A toothed belt drives eight stirring shafts above a 10 mm aluminium plate, and three smooth idlers press on its back. Each idler needs a support that stands on the plate. Heights are from the plate's top.

- The idler's inner sleeve is 8 mm in bore, 12 outside and 14 long, and stands from 64.5 to 78.5 mm.
- Its wheel, 12.1 mm in bore and 30 outside, turns round the sleeve and must touch nothing else.
- The belt's middle runs at 71.5 mm and pulls sideways with up to 150 N.
- The plate has a 6.6 mm hole at two places. At the third it has a slot 6.6 mm wide, along which the idler is moved to tighten the belt. Screws can be reached from below the plate and from above the idler.
- Acid vapour may enter.
- Three per instrument, 600 a year.

Side load on a tall, narrow support is the case to check. A 16 mm bar of 6061-T6 sees 150 x 71.5 = 10.7 N m at its foot. That is about 27 MPa round the M6 hole, and the belt line moves 0.08 mm. With only 1,400 N of preload in the M6 screw, the foot would be about to tip over its edge. To keep the whole foot, 15 mm across inside its chamfer, pressed on the plate round a 6.6 mm hole takes 10,700 N mm x 142 mm² / 319 mm³, or about 4,800 N. Over the slot it bears mainly at the two sides: there its far edge can lift a little sooner, and it tips below about 1,600 N. So the screw is tightened to about 6,000 N, at 7 N m, which a stainless M6 of class 70 bears.

It is turned from bar. The body rises to 64.5 mm, where a 2 mm chamfer narrows the shoulder to 12 mm: it carries the sleeve and stays off the wheel. A 7.96 mm spigot centres the sleeve and ends 0.5 mm below its top, so the M5 screw and washer clamp the sleeve and not the spigot.

The M6 thread in the foot is 13 mm deep. One screw from below suits both the round holes and the slot.

The model, in CadQuery:

```python
"""Idler post."""

import cadquery as cq

COARSE = {3: 0.5, 4: 0.7, 5: 0.8, 6: 1.0, 8: 1.25}  # ISO metric pitches
HEAD_Z = 343
CHASSIS_Z = HEAD_Z
CHASSIS_T = 10
CHASSIS_TOP = CHASSIS_Z + CHASSIS_T
IDLER_Z = 417.5
IDLER_W = 14
IDLER_POST_D = 16
IDLER_FOOT_THREAD_L, IDLER_TOP_THREAD_L = 13, 10


def tap_hole(d, depth):
    """A blind thread below z = 0; its drill goes three pitches deeper."""
    core, drilled = d - COARSE[d], depth + 3 * COARSE[d]
    return (
        cq.Workplane("XZ")
        .polyline([
            (0, 0),
            (0, -drilled - 0.18 * core),
            (core / 2, -drilled),
            (core / 2, -depth),
            (d / 2, -depth),
            (d / 2, 0),
        ])
        .close()
        .revolve(360, (0, 0, 0), (0, 1, 0))
    )


seat = IDLER_Z - CHASSIS_TOP
top = seat + IDLER_W - 0.5
post = (
    cq.Workplane("XY")
    .circle(IDLER_POST_D / 2)
    .extrude(seat)
    .faces("<Z")
    .chamfer(0.5)
    .faces(">Z")
    .chamfer(2)
    .faces(">Z")
    .workplane()
    .circle(7.96 / 2)
    .extrude(top - seat)
    .faces(">Z")
    .chamfer(0.4)
)
post = post.cut(tap_hole(6, IDLER_FOOT_THREAD_L).rotate((0, 0, 0), (1, 0, 0), 180))
post = post.cut(tap_hole(5, IDLER_TOP_THREAD_L).translate((0, 0, top)))

result = post
```
